- This is the scrubbing surface of one half of a pool robot's brush. It loosens film from tile, liner and concrete and sweeps it backward.
- It sits on two hollow cores pushed in from its ends until they meet. Their flanges, 38 mm in radius, stand 126 mm apart.
- Core radius: 31.5 mm at the flange, 30.8 mm in the middle. Each core has four keys, 3.6 mm wide and 1.2 mm high at the flange, which taper with it. Only the outboard core is driven; the sleeve takes the other along.
- From the brush axis: the floor is 54.9 mm away and the hood behind the brush 58 mm.
- 74 rpm; 0.3 N m in use, 1.2 N m in a jam.
- Chlorinated or salt water, 10 to 35 °C.
- Number needed: 60,000 a year.

Soft fins scrub without scratching a liner, so the sleeve is TPE, moulded in one piece with its fins. Four jaws draw off radially and the fins bend as they slip out.

Twenty-four fins, 1.6 mm thick, reach a radius of 55.4 mm as moulded. The cores stretch the tube and push the fins out by 0.6 mm, to 56.0 mm. That is 1.1 mm into the floor and 2.0 mm short of the hood. Slits of 1.5 mm divide each fin into six tongues 19.75 mm wide, so that each follows uneven tile by itself. The slits stop 5 mm above the tube, which keeps the fin's foot in one piece.

The bore is 2.1 % smaller than the cores and narrows with them toward the middle, so the sleeve grips over its whole length. Grooves for the keys carry the torque: 1.2 N m at 32 mm is 37 N, or about 9 N on each of four keys. The tube is about 3.7 mm thick at its ends.

The model, in CadQuery:

```python
"""Brush sleeve."""

from math import radians, tan
import cadquery as cq

WALL = 2.5
DEEP_DRAFT = 0.6
BRUSH_R = 55.4
CORE_L = 65.5
CORE_R = 31.5
FINS, FIN_T, FIN_PARTS, FIN_SLIT, SLEEVE_R, KEYS = 24, 1.6, 6, 1.5, 34.5, 4
STRETCH = 0.021  # of the sleeve on its cores


def slope(angle):
    return tan(radians(angle))


CORE_TAPER = CORE_L * slope(DEEP_DRAFT)


def core_key(grow=0):
    def plan(less):
        x0, x1, y = CORE_R - 2.2, CORE_R + 1.2 + grow - less, 1.8 + grow - less
        return [(x0, -y), (x1, -y), (x1, y), (x0, y)]

    return (
        cq.Workplane("XY", origin=(0, 0, WALL))
        .polyline(plan(0)).close()
        .workplane(offset=CORE_L - WALL)
        .polyline(plan(CORE_TAPER)).close()
        .loft(ruled=True)
    )


length, bore = 2 * (CORE_L - WALL), CORE_R * (1 - STRETCH)
part = (length + FIN_SLIT) / FIN_PARTS

sleeve = (
    cq.Workplane("XZ")
    .polyline([(bore, WALL), (SLEEVE_R, WALL), (SLEEVE_R, WALL + length), (bore, WALL + length), (bore - CORE_TAPER, CORE_L)])
    .close()
    .revolve(360, (0, 0, 0), (0, 1, 0))
)

comb = []
for k in range(FIN_PARTS):
    z = WALL + k * part
    comb += [(SLEEVE_R + 5, z), (BRUSH_R, z), (BRUSH_R, z + part - FIN_SLIT), (SLEEVE_R + 5, z + part - FIN_SLIT)]
fin = (
    cq.Workplane("XZ")
    .polyline([(SLEEVE_R - 1, WALL), *comb[1:-1], (SLEEVE_R - 1, WALL + length)])
    .close()
    .extrude(FIN_T / 2, both=True)
)
for k in range(FINS):
    sleeve = sleeve.union(fin.rotate((0, 0, 0), (0, 0, 1), 180 / FINS + 360 * k / FINS))

lower_key = core_key(0.05)
upper_key = lower_key.mirror("XY", (0, 0, CORE_L))
for k in range(KEYS):
    for key in (lower_key, upper_key):
        sleeve = sleeve.cut(key.rotate((0, 0, 0), (0, 0, 1), 360 * k / KEYS))

result = sleeve
```
